Spare grippers are set down on a low floor frame, shaped as a diamond with 1,220 mm sides between the crossings of its centre lines. This member is one of those sides. Take the wide corner as zero: there a straight member 60 mm wide runs past, at 60° to this one. At 1,220 mm, the sharp corner, another 60 mm member meets it at 60° and the two share the joint equally. Braces are welded to its flanks at 330 mm and 960 mm on the inside and at 350 mm on the outside. All members are 60 mm high and flush. No leg stands under this side, which must carry 1,200 N at its middle on a wet foundry floor. The yearly need is 150.

Square tube suits flat, flush welds on all four sides, and it needs only a saw. I use 60 × 60 × 4 mm in S235. Taken as simply supported, 1,200 N at the middle gives 1,200 × 1,220 / 4 = 366 Nm. On a section modulus of about 15,000 mm³ that is 24 MPa, so the wall is there for welding and knocks more than for strength.

The first end stops at the flank of the passing member, 30 / sin 60° = 34.6 mm short of the corner, which leaves 1,185.4 mm along the centre line. That end is cut 30° off square. The other is cut 60° off square, on the bisector of the sharp corner. Each end is closed by the member it is welded to, so no caps are needed. At the sharp corner the two tubes open into one another, and the other one has an M8 rivet nut in its top wall, so that nut must be set in sealant to keep water out of both. The braces butt on plain flanks, so the tube has no holes or notches.

The part in CadQuery (millimetres):

```python
"""Tie beam. x = 0 is on the passing member's flank, 34.6 mm from the wide corner; +y is the inside of the diamond."""

import math
import cadquery as cq

BEAM_W, BEAM_T, BEAM_R = 60, 4, 6
SIDE_L, SPLAY = 1220, 30
BUTT = BEAM_W / 2 / math.sin(math.radians(2 * SPLAY))


def beam(length, start, end):
    """A square tube along x from 0 to length, mitred at both ends."""
    blank = cq.Workplane("YZ").workplane(offset=-2 * BEAM_W)
    outside = blank.rect(BEAM_W, BEAM_W).extrude(length + 4 * BEAM_W).edges("|X").fillet(BEAM_R)
    inside = (
        blank.rect(BEAM_W - 2 * BEAM_T, BEAM_W - 2 * BEAM_T)
        .extrude(length + 4 * BEAM_W)
        .edges("|X")
        .fillet(BEAM_R - BEAM_T)
    )
    start_run = BEAM_W * math.tan(math.radians(start))
    end_run = BEAM_W * math.tan(math.radians(end))
    mitres = (
        cq.Workplane("XY")
        .polyline([
            (-start_run, -BEAM_W),
            (length - end_run, -BEAM_W),
            (length + end_run, BEAM_W),
            (start_run, BEAM_W),
        ])
        .close()
        .extrude(BEAM_W, both=True)
    )
    return outside.cut(inside).intersect(mitres)


result = beam(SIDE_L - BUTT, -SPLAY, -2 * SPLAY)
```
